This part closes one end of a rover's box frame and ties the two side walls together. Measure from the middle of its outer face.

The side walls carry flanges whose outer faces are 54 mm apart and start 10.5 mm inboard. M3 threads sit in them 15.5 mm inboard, 93 mm either side. The walls themselves run on to 2 mm from the datum face, 38 mm high there and widening at 45 degrees to 46 mm. The frame is 203 mm wide. Floor and deck panels begin 22 mm inboard, outside the same flanges.

The face takes sensor brackets: three 8 mm holes at 16.7 mm pitch in a central row, each amid four 2.4 mm holes on a 16.7 mm circle.

Learners will hit table legs with it, at 1.2 m/s and 4.6 kg. It must slip on by hand, and weight matters. 2,000 a year.

The side walls' tapered ends suggest the section: an upright face, a 45 degree slope above and below it, and two flanges that lap over the sides. Four 45 degree bends in 1.5 mm 5052-H32 make it, after laser cutting. This alloy takes the 1.5 mm inside radius.

Inside, the flanges are 54.3 mm apart. The 0.3 mm of play lets the bracket slide on, and the four corner screws spring the flanges shut. They reach 21 mm inboard, 1 mm short of the panels, with 4 mm corner radii. The slopes take up 8.5 mm, so the flanges are flat where the side flanges begin.

A table leg brings ½ × 4.6 × 1.2² = 3.3 J. Sheet aluminium should dent rather than shatter, but how deep the dent goes has to be tested.

The model, in FreeCAD:

```python
"""End bracket. The wall's face lies on x = 0, the flanges point to +x."""

import math
import FreeCAD as App
import Part
from FreeCAD import Vector

LENGTH = 250
WIDTH = 203
SHEET = 1.5
BEND_R = 1.5
SIDE_H = 54
END_PLAY = 0.3  # the end bracket slips over the side brackets, and its screws spring the flanges shut
END_H = SIDE_H + END_PLAY + 2 * SHEET
END_SLOPE = 8.5  # 45 degrees, between wall and flange
END_FLANGE = 21  # from the wall's face to the flange's edge
END_CORNER_R = 4
SCREW_Y = 93
CORNER_SCREW_X = 109.5
M3_CLEAR = 3.4
PORT_D = 8  # servo bracket pattern: one large hole and four small ones
PORT_SMALL_D = 2.4
PORT_PITCH = 16.7
PORTS = 3


def tan(degrees):
    return math.tan(math.radians(degrees))


def port_holes():
    """Three servo bracket patterns in a row, which share the small holes between them."""
    holes = []
    for i in range(PORTS):
        y = (i - (PORTS - 1) / 2) * PORT_PITCH
        holes.append(Part.makeCylinder(PORT_D / 2, SHEET, Vector(0, y, 0), Vector(1, 0, 0)))
        for z in (-PORT_PITCH / 2, PORT_PITCH / 2):
            holes.append(Part.makeCylinder(PORT_SMALL_D / 2, SHEET, Vector(0, y, z), Vector(1, 0, 0)))
    for i in range(PORTS + 1):
        y = (i - PORTS / 2) * PORT_PITCH
        holes.append(Part.makeCylinder(PORT_SMALL_D / 2, SHEET, Vector(0, y, 0), Vector(1, 0, 0)))
    return holes


def end_outline(inset):
    """The end bracket's section over its whole width, inset from its outer face, with the flanges run long."""
    top, slope = END_H / 2 - inset, END_SLOPE - inset * (1 - tan(22.5))
    points = [(inset, top - slope), (inset, slope - top), (inset + slope, -top), (2 * END_FLANGE, -top), (2 * END_FLANGE, top), (inset + slope, top)]
    wire = Part.makePolygon([Vector(x, -WIDTH / 2, z) for x, z in points + points[:1]])
    outline = Part.Face(wire).extrude(Vector(0, WIDTH, 0))
    bends = [e for e in outline.Edges if abs(e.CenterOfMass.y) < 0.01 and e.CenterOfMass.x < END_FLANGE]
    return outline.makeFillet(BEND_R + SHEET - inset, bends)


bracket = end_outline(0).cut(end_outline(SHEET))

plan = Part.makeBox(END_FLANGE, WIDTH, 2 * END_H, Vector(0, -WIDTH / 2, -END_H))
corners = [e for e in plan.Edges if abs(e.CenterOfMass.z) < 0.01 and e.CenterOfMass.x > END_FLANGE - 0.01]
plan = plan.makeFillet(END_CORNER_R, corners)
for side in (-1, 1):
    plan = plan.cut(Part.makeCylinder(M3_CLEAR / 2, 2 * END_H, Vector(LENGTH / 2 - CORNER_SCREW_X, side * SCREW_Y, -END_H)))
bracket = bracket.common(plan)

bracket = bracket.cut(port_holes())

result = bracket.removeSplitter()
Part.show(result)
```
